- Connects a bought gear motor to the tubular housing of a robot's wheel axle, in line.
- Datum: the gearbox's front face, z toward the wheel.
- Gearbox: pilot 31.96 mm across and 3 mm high; four M5 threads, 10 mm deep, on a circle of 40 mm, at 45° to the housing's screws.
- Housing: outside 70 mm, from z = 0 onward. Its bore is 60 mm for the first 14 mm, then steps down to 52 mm. Four countersunk 4.5 mm holes point at the axis, at z = 7, 90° apart.
- A 30 mm coupling turns on the axis from z = 4 onward.
- Once the motor is in place, only the housing's outside can be reached.
- Torque 9 N m, 20 peak, both ways. The motor weighs 1.3 kg and hangs free.
- 400 a year.

The motor must be screwed to something before it enters the housing, and that something must then be held from outside. A thick ring does both. It is turned from 6061, 59.95 mm across and 14 mm long, so it slides into the housing's bore and stops at the step.

A 32 mm recess, 3.3 mm deep, centres the gearbox on its pilot. Behind it the bore is 31 mm, which leaves 0.5 mm round the coupling. Four 5.5 mm holes take M5 screws into the gearbox. Their heads stand on the ring's front and fit inside the 52 mm bore.

Four radial M4 threads at mid-length meet the housing's countersunk holes. They lie midway between the M5 holes, so the two sets do not cross. At 20 N m each radial screw carries 20 / (4 × 0.030) = 167 N.

CAD program (FreeCAD, mm):

```python
"""Gearbox adapter."""

import math
import FreeCAD as App
import Part
from FreeCAD import Vector

CLEAR = {2: 2.4, 3: 3.4, 4: 4.5, 5: 5.5, 6: 6.6, 8: 9}  # ISO 273 clearance holes
LEAD = 0.5  # lead-in chamfer
HOUSING_D = 70
GEARBOX_PCD = 40
COUPLING_D = 30
GEARBOX_PILOT = 32
ADAPTER_D = 60
ADAPTER_L = 14


def polar(r, angle):
    return r * math.cos(math.radians(angle)), r * math.sin(math.radians(angle))


def circle_of(d, count, start=0):
    return [polar(d / 2, start + 360 * k / count) for k in range(count)]


def lathe(*corners):
    """The half section of a turned piece from corners (diameter, z) or (diameter, z, chamfer)."""
    spots, points = [Vector(c[0] / 2, 0, c[1]) for c in corners], []
    for k, (corner, p) in enumerate(zip(corners, spots)):
        if len(corner) > 2:
            for q in (spots[k - 1], spots[(k + 1) % len(spots)]):
                points.append(p + (q - p).normalize() * corner[2])
        else:
            points.append(p)
    return Part.Face(Part.makePolygon(points + points[:1]))


def holes(d, points):
    """Through holes along the axis of the adapter."""
    return [Part.makeCylinder(d / 2, ADAPTER_L + 2, Vector(x, y, -1)) for x, y in points]


ADAPTER_SCREWS = [(Vector(*polar(HOUSING_D / 2, angle), ADAPTER_L / 2), Vector(*polar(-1, angle), 0)) for angle in range(0, 360, 90)]

outside, bore = ADAPTER_D - 0.05, COUPLING_D + 1
profile = lathe((GEARBOX_PILOT, 0, 0.3), (outside, 0, LEAD), (outside, ADAPTER_L, LEAD), (bore, ADAPTER_L, LEAD), (bore, 3.3), (GEARBOX_PILOT, 3.3))
adapter = profile.revolve(Vector(0, 0, 0), Vector(0, 0, 1), 360)
adapter = adapter.cut(holes(CLEAR[5], circle_of(GEARBOX_PCD, 4, 45)))
adapter = adapter.cut([Part.makeCylinder(2, 22, start, inward) for start, inward in ADAPTER_SCREWS])

result = adapter
Part.show(result)
```
